- Job: one of a pair of lugs that hold an upper wishbone's inner pivot under a frame rail of an off-road buggy.
- Datum: the pivot axis, which runs fore and aft.
- Rail: 45 mm square steel tube, parallel to the axis. Its flat underside is 41 mm above the axis and its centre 7 mm inboard.
- Pivot: an M12 bolt clamps a steel sleeve between the two lugs, which stand 70.6 or 73.3 mm apart.
- Worst load, in a 0.8 g stop: 5.2 kN along the axis, shared by the pair, together with 10 kN across it, also shared.
- Outdoors, in mud and stones.
- 48 a year. The shop has no press tools.

The load along the bolt decides the thickness, because it bends the tab about its weak axis. Each tab takes 2.6 kN at 41 mm, or 107 N m. At the 40 mm wide root, 10 mm plate sees 160 MPa; 6 mm plate would see 444 MPa, past the 355 MPa yield of S355. The cross load adds 5 kN × 41 mm over 2,667 mm³, or 77 MPa.

S355 welds directly to the rail. The outline is flat, so the laser cuts it complete, including the 12.4 mm hole that lets an M12 bolt pass through two welded tabs. The root is centred on the rail, 7 mm inboard of the hole, so the tab leans slightly outward. The lower corners are rounded at 18 mm and leave over 12 mm of metal around the hole.

The part in FreeCAD (millimetres):

```python
"""Upper pivot tab. Hangs under the upper rail."""

import math
import FreeCAD as App
import Part
from FreeCAD import Vector

MAIN_SIZE = 45
HALF = MAIN_SIZE / 2
CRADLE_Z = 715
CRADLE_Y = 185
TYRE_R = 407
KINGPIN_Y, CASTER = 570, 5
BALL_RISE, BALL_LEAN = 136, 24
ARM_REACH = 354
ARM_DROP = 109
TAB_R = 20
TAB_HOLE = 12.4
PIVOT_TAB_T = 10


ball = Vector(0, KINGPIN_Y - BALL_LEAN, TYRE_R + BALL_RISE * math.cos(math.radians(CASTER)))
pivot = ball + Vector(0, -ARM_REACH, ARM_DROP)
middle, top = CRADLE_Y - pivot.y, CRADLE_Z - HALF - pivot.z
corners = [Vector(middle - 20, top, 0), Vector(-TAB_R, -TAB_R, 0), Vector(TAB_R + 2, -TAB_R, 0), Vector(middle + 20, top, 0)]

tab = Part.Face(Part.makePolygon(corners + corners[:1])).extrude(Vector(0, 0, PIVOT_TAB_T))

# Round the two lower corners
lower = [e for e in tab.Edges
         if abs(e.CenterOfMass.y + TAB_R) < 1e-4 and abs(e.CenterOfMass.z - PIVOT_TAB_T / 2) < 1e-4]
tab = tab.makeFillet(TAB_R - 2, lower)

result = tab.cut(Part.makeCylinder(TAB_HOLE / 2, PIVOT_TAB_T))
Part.show(result)
```
